Turning a knob on a robotic mower must raise or lower its cutter by 20 mm from the middle, with nine evenly spaced settings. Your part turns below the knob and carries the cutter's link.

Datum: the turning axis and the seat below, z = 0, in mm.
- Seat: a peg 16.7 across and 7 high, with 1° taper.
- Link: pivots 156 ahead of the axis at z = 32 and carries the cutter 120 behind the pivot. Its plastic nose, 2.1 in radius, rests on your part 25 ahead of the axis with 12 N, and may lift off.
- Two opposite spring balls, 4.5 across, 6 N or more, 28 to either side, standing 1.1 above the seat.
- Fixed stop lug straight ahead: radius 15 to 20, 35.6° wide, top at z = -0.6.
- Lid: bore 11.3 from z = 81 to 91, with an O-ring 11 x 2.
- Knob: 11 shaft with a flat to 9.3, z = 92 to 102, held by a 4.2 screw.

20,000 a year.

The nose rests 131 mm from the link's pivot and the cutter hangs at 120, so the nose must move 20 x 131 / 120 = 21.8 mm each way. Eight steps of 36° give ±144° of turn, and a helix with a lead of 54.6 mm.

Acetal slides well on plastic without grease, and moulding forms the helix in one shot. The track is a 3 mm wall at 25 mm radius, standing on a 66 mm plate.

Its slope is 19°, steeper than friction alone can hold. The link turns the cam back with up to 12 x 54.6 / 6.28 = 0.10 N m. Ten dimples under the plate have 45° flanks, and the two balls hold 2 x 6 x 28 = 0.34 N m.

A lug under the plate, also 35.6° wide, meets the fixed one 0.4° past the last dimple. The hub is cored from below to keep its wall below 3 mm. It turns on the peg and ends in the journal and the flatted shaft.

CAD program (CadQuery, mm):

```python
"""Height cam. It turns about z, and ahead is -x. The seat, z = 0 in the brief, is at z = CAM_Z = 115 here."""

import math
import cadquery as cq

DRAFT = 1.0
LARGE = (4.2, 16, 8, 3.5, 3.3, 4.7, 9)
TUB_DRAFT = 2
LIFT = 20
LINK_X = -224
LINK_L = 120
LINK_ZS = (147, 171)
NOSE_R = 2.1
CAM_X, CAM_Z, CAM_T, CAM_R, TRACK_R, TRACK_W = -68, 115, 3, 33, 25, 3
STEPS, STEP_ANGLE = 9, 36
CAM_SWING = (STEPS - 1) * STEP_ANGLE / 2
CAM_LEAD = LIFT * (CAM_X - TRACK_R - LINK_X) / LINK_L * 360 / CAM_SWING
CAM_SOCKET, JOURNAL_D, JOURNAL_Z, JOURNAL_FLAT, FLAT_Z, CAM_TOP = 17, 11, 195.7, 9.3, 207, 217
DETENT_R = 28


def tan(degrees):
    return math.tan(math.radians(degrees))


def polar(r, degrees):
    return r * math.cos(math.radians(degrees)), r * math.sin(math.radians(degrees))


def peg(d, z0, z1, draft=DRAFT):
    """A drafted boss or core pin that is d across at z0 and narrows toward z1."""
    high = abs(z1 - z0)
    return cq.Solid.makeCone(d / 2, d / 2 - high * tan(draft), high, cq.Vector(0, 0, z0), cq.Vector(0, 0, z1 - z0))


def d_shape(d, flat, z0, z1, draft):
    """A shaft with a flat toward +x; flat is the size across it."""
    x = flat - d / 2
    beyond = (
        cq.Workplane("XZ")
        .polyline([(x, z0), (d, z0), (d, z1), (x - (z1 - z0) * tan(draft), z1)])
        .close()
        .extrude(d, both=True)
    )
    return cq.Workplane(obj=peg(d, z0, z1, draft)).cut(beyond)


def sector(r0, r1, middle, angle, z0, z1):
    """A stop lug between two radii and two radial faces."""
    a, b = middle - angle / 2, middle + angle / 2
    return (
        cq.Workplane("XY", origin=(0, 0, z0))
        .polyline([polar(r0, a), polar(r1, a), polar(r1, b), polar(r0, b)])
        .close()
        .extrude(z1 - z0, taper=0.5)
    )


def track_body(inner, outer, start, sweep_angle):
    """A wall under the cam's helix, which rises anticlockwise and meets the link's nose at 180 degrees."""
    slope = math.atan(CAM_LEAD / (2 * math.pi * inner))
    z = LINK_ZS[0] - NOSE_R / math.cos(slope) + (start - 180) * CAM_LEAD / 360
    lean, deep = 56 * tan(0.5), 56
    helix = cq.Wire.makeHelix(CAM_LEAD, CAM_LEAD * sweep_angle / 360, TRACK_R, cq.Vector(0, 0, z))
    return (
        cq.Workplane("XZ")
        .polyline([(inner, z), (outer, z), (outer + lean, z - deep), (inner - lean, z - deep)])
        .close()
        .sweep(helix, isFrenet=True)
        .rotate((0, 0, 0), (0, 0, 1), start)
    )


def make_height_cam():
    start = 180 - CAM_SWING - 12
    below = cq.Workplane("XY").box(100, 100, 100, centered=(True, True, False)).translate((0, 0, CAM_Z + 1 - 100))
    # The drafted face at the high end of the track
    top = (
        cq.Workplane("XY", origin=(0, 0, 2))
        .box(12, 6, 58, centered=(True, False, False))
        .rotate((0, 0, 0), (1, 0, 0), DRAFT)
        .rotate((0, 0, 0), (0, 0, 1), -start)
        .translate((*polar(TRACK_R, -start), CAM_Z))
    )
    cam = (
        track_body(TRACK_R - TRACK_W / 2, TRACK_R + TRACK_W / 2, start, 2 * CAM_SWING + 26)
        .cut(below)
        .cut(top)
        .union(cq.Workplane(obj=peg(2 * CAM_R, CAM_Z, CAM_Z + CAM_T, TUB_DRAFT)))
        .union(cq.Workplane(obj=peg(CAM_SOCKET + 5.4, CAM_Z, JOURNAL_Z)))
        .union(cq.Workplane(obj=peg(JOURNAL_D + 0.12, JOURNAL_Z, FLAT_Z, 0.5)))
        .union(d_shape(JOURNAL_D - 0.15, JOURNAL_FLAT, FLAT_Z, CAM_TOP, 0.5))
        .cut(cq.Workplane(obj=peg(CAM_SOCKET, CAM_Z, JOURNAL_Z - 3)))
        .cut(cq.Workplane(obj=peg(5, JOURNAL_Z - 4, JOURNAL_Z + 3)))
        # The cored hole of a thread-forming screw
        .cut(cq.Workplane(obj=peg(LARGE[4] + 0.05, CAM_TOP, CAM_TOP - 15.5, 0.5)))
        .union(sector(15, 20, 0, 180 - CAM_SWING - 0.4, CAM_Z, CAM_Z - 3))
    )
    # Dimples all round, two of which take the balls at each height
    dimple = peg(5.2, CAM_Z - 0.3, CAM_Z + 1.3, 45)
    dimples = (
        cq.Workplane("XY")
        .polarArray(DETENT_R, 90, 360, 360 // STEP_ANGLE)
        .eachpoint(lambda loc: dimple.moved(loc))
    )
    return cam.cut(dimples)


result = make_height_cam()
```
